Inside a robot arm's joint, this plate holds the rear bearing of the motor shaft and separates motor from electronics.

Datum: its seating face and the shaft's axis; up is toward the electronics.
- Seat: a ledge in a 138 mm bore, inner edge at 95 mm diameter.
- Bearing: 25 x 37 x 7, from -4 to +3 mm. Its outer ring must slide in and is bonded where it settles.
- A clutch washer, 35 mm across, spins at +5.5 mm.
- Three M3 standoffs on a 128 mm circle clamp it, at 60, 180 and 300°.
- Brake solenoid: two M3, 26 mm apart on a line square to the radius, centred at radius 28.5 mm, 120°. A caught brake pushes it sideways with 400 N.
- Three motor leads, 3 mm thick, rise at x 38, 41 and 44, y 4. The joint's own three leads, up to 2.6 mm thick, pass at x 53.5, y -2.8 to 2.4.
- Two heat blocks, 10 x 20 mm, stand at x -12, y -33 and -53.5, each on two M3 from below, 12 mm apart.

Four a year.

Position and heat decide this part. Turned in 6061, the rim (137.94 mm) and the bearing seat (37.04 mm) can be cut true to each other, so the shaft runs central in the motor. Aluminium also carries the blocks' heat out to the ledge.

The plate is 5 mm thick, leaving 0.5 mm under the spinning washer. That is too thin for a 7 mm bearing, so a hub 43 mm across reaches down to -4. A lip above the bearing keeps 0.3 mm clear: the outer ring finds its own place before the adhesive sets, and the shaft is never squeezed between two bearings.

A notch 14 mm wide, open at the rim, lets the leads be laid in sideways with their plugs on. The heat blocks' screws are countersunk from below, flush over the ledge. The solenoid's threads go through the full 5 mm, enough for its 400 N of side push.

The model, in build123d:

```python
"""Large bearing plate."""

import math
from types import SimpleNamespace as Sizes
from build123d import *

CLEAR = {3: 3.4, 4: 4.5, 5: 5.5, 6: 6.6, 8: 9, 10: 11, 12: 13.5}
BEARINGS = {"6804": (20, 32, 7), "6805": (25, 37, 7)}
FIT = 0.06
SLIDE = 0.03
LEAD = 0.5
UP = (0, 0, 1)
DOWN = (0, 0, -1)
UNDER = (Align.CENTER, Align.CENTER, Align.MAX)


def ring(pcd, count, start=0):
    return [(pcd / 2 * math.cos(a), pcd / 2 * math.sin(a)) for a in (math.radians(start + 360 * k / count) for k in range(count))]


LATCH_BOLTS = ring(26, 2)
LATCH_NOTCH = 5
COLLAR = 4
GAP = 1
WEB = 9
PLATE_H = 5
POSTS = (20, 8)
BOARD_T = 1.6
STAR_T = 2.5
SLOT_W = 14
SPACER_T = 2.5
WASHER_T = 1.5
FACING_T = 1
WAVE_H = 3.5
SHIM_T = 1
DISC_GAP = 3
HEAT_BOLTS = [(0, -6), (0, 6)]


def joint(name, **sizes):
    """One size of arm joint. Its z runs from the output to the cap, with 0 on the neck's axis, its x along the neck. The plate itself is drawn from its seating face, which lies at floor."""
    j = Sizes(name=name, **sizes)
    j.socket_d, j.top, j.end = j.neck_d - 10, j.neck_d / 2 + 6, COLLAR + GAP - j.out
    j.seat, j.floor = j.end + j.gear_l, j.top - PLATE_H - sum(POSTS) - BOARD_T
    j.stator_z, j.board_z = j.seat + WEB + 1, j.floor + PLATE_H + POSTS[0]
    j.journal, j.race_d, j.race_w = BEARINGS[j.bearing]
    j.race_seat, j.plate_z, j.board_top = j.race_d + SLIDE, j.floor + PLATE_H, j.board_z + BOARD_T
    j.front_z, j.rear_z = j.seat + WEB - j.race_w, j.plate_z - 2 - j.race_w
    j.clutch_z = j.rear_z + j.race_w + SPACER_T
    j.star_z = j.clutch_z + WASHER_T + FACING_T
    j.clip_z = j.star_z + STAR_T + FACING_T + WASHER_T + WAVE_H + SHIM_T
    j.end_d, j.rotor_z, j.shaft_top = j.gear_d + 6, j.stator_z + j.winding, j.board_z - DISC_GAP
    j.nose, j.lip_seal_d, j.tube_bore, j.tube_seat, j.guide = j.journal - 1, j.journal + 7, j.tube - 4, j.tube - 2, j.tube - 1
    j.posts, j.gear_bolts, j.out_bolts = ring(j.chamber - 10, 3, 60), ring(j.gear_pcd, 12, 15), ring(j.out_pcd, 12, 15)
    j.star_r, j.slot_x, j.board_d = j.journal / 2 + 10, j.stator_d / 2 + 4, j.chamber - 2
    j.latch, j.latch_way = (Rot(0, 0, 30) * Pos(0, r) for r in (j.star_r + 6, (j.board_d - LATCH_NOTCH) / 2 + 0.5))
    j.brake_plug = tuple(round(v) for v in (j.latch_way * Pos(12, -5)).position)[:2]
    j.lead_x = j.stator_d / 2 - 3 - j.wire
    j.notch_x, j.heat_blocks = j.lead_x - 2 * j.wire, [(j.bridge_x, y) for y in j.heat_ys]
    return j


LARGE = joint("Large", d=150, neck_d=140, neck=88, out=88, socket=14, rim=10, cap=16, chamber=138, m=5, out_m=5, gear_d=142, gear_l=44, gear_pcd=132, gear_screw=40, cup=82,
              out_d=110, out_pcd=100, out_pilot=50, stator_d=94, stator_l=56, winding=6, rotor_d=56, bearing="6805", tube=16, torque=330, rated=280, speed=120, amps=21, spring=560, spring_t=1.6,
              plug="MR60", plug_at=(-36, -43), wire=3, bridge_x=-12, heat_ys=(-33, -53.5))


def facing(point, way):
    """A place whose z points along way."""
    return Plane(origin=point, z_dir=way).location


def at_z(points, z, way=UP):
    return [facing((x, y, z), way) for x, y in points]


def outline(points, r=0, plane=Plane.XY):
    """A sketch through points, its corners rounded by r or by a point's third number."""
    with BuildSketch() as sketch:
        Polygon(*[p[:2] for p in points], align=None)
        for p in points:
            if radius := p[2] if len(p) > 2 else r:
                fillet(sketch.vertices().sort_by_distance(p[:2])[0], radius)
    return plane * sketch.sketch


def section(points, r=0):
    """Half the section (radius, z) of a round piece."""
    return outline(points, r, Plane.XZ)


def bore(d, depth, places):
    with Locations(*places):
        Cylinder(d / 2, depth, align=UNDER, mode=Mode.SUBTRACT)


def countersunk(m, depth, places):
    with BuildPart() as hole:
        revolve(section([(0, 1), (1.12 * m + 1, 1), (CLEAR[m] / 2, CLEAR[m] / 2 - 1.12 * m), (CLEAR[m] / 2, -depth), (0, -depth)]), Axis.Z)
    with Locations(*places):
        add(hole.part, mode=Mode.SUBTRACT)


def plate_section(j):
    """Both bearings are sealed (2RS), and pressed on the shaft only. The rear one slides in its seat with 0.3 to the lip, and is bonded where it settles."""
    r, race, low, lip = (j.chamber - FIT) / 2, (j.race_d + 0.04) / 2, j.rear_z - j.floor, PLATE_H - 1.7
    return [(race + LEAD, low), (race + 3, low), (race + 3, 0), (r - LEAD, 0), (r, LEAD), (r, PLATE_H), (race - 2, PLATE_H), (race - 2, lip), (race, lip), (race, low + LEAD)]


def notch(j, z, deep):
    """The open way for the motor's and the joint's leads, at the rim of the bearing plate and the board."""
    with BuildSketch(Plane.XY.offset(z)) as way:
        with Locations((j.notch_x + j.chamber / 2, 0)):
            RectangleRounded(j.chamber, SLOT_W, 3.5)
    extrude(way.sketch, deep, mode=Mode.SUBTRACT)


def heat_screws(j):
    return at_z([(x + u, y + v) for x, y in j.heat_blocks for u, v in HEAT_BOLTS], 0, DOWN)


j = LARGE

with BuildPart() as plate:
    revolve(section(plate_section(j)), Axis.Z)
    notch(j, 0, PLATE_H)
    bore(CLEAR[3], PLATE_H, at_z(j.posts, PLATE_H))
    bore(3, PLATE_H, [j.latch * spot for spot in at_z(LATCH_BOLTS, PLATE_H)])
    if j.heat_blocks:
        countersunk(3, PLATE_H, heat_screws(j))

result = plate.part
```
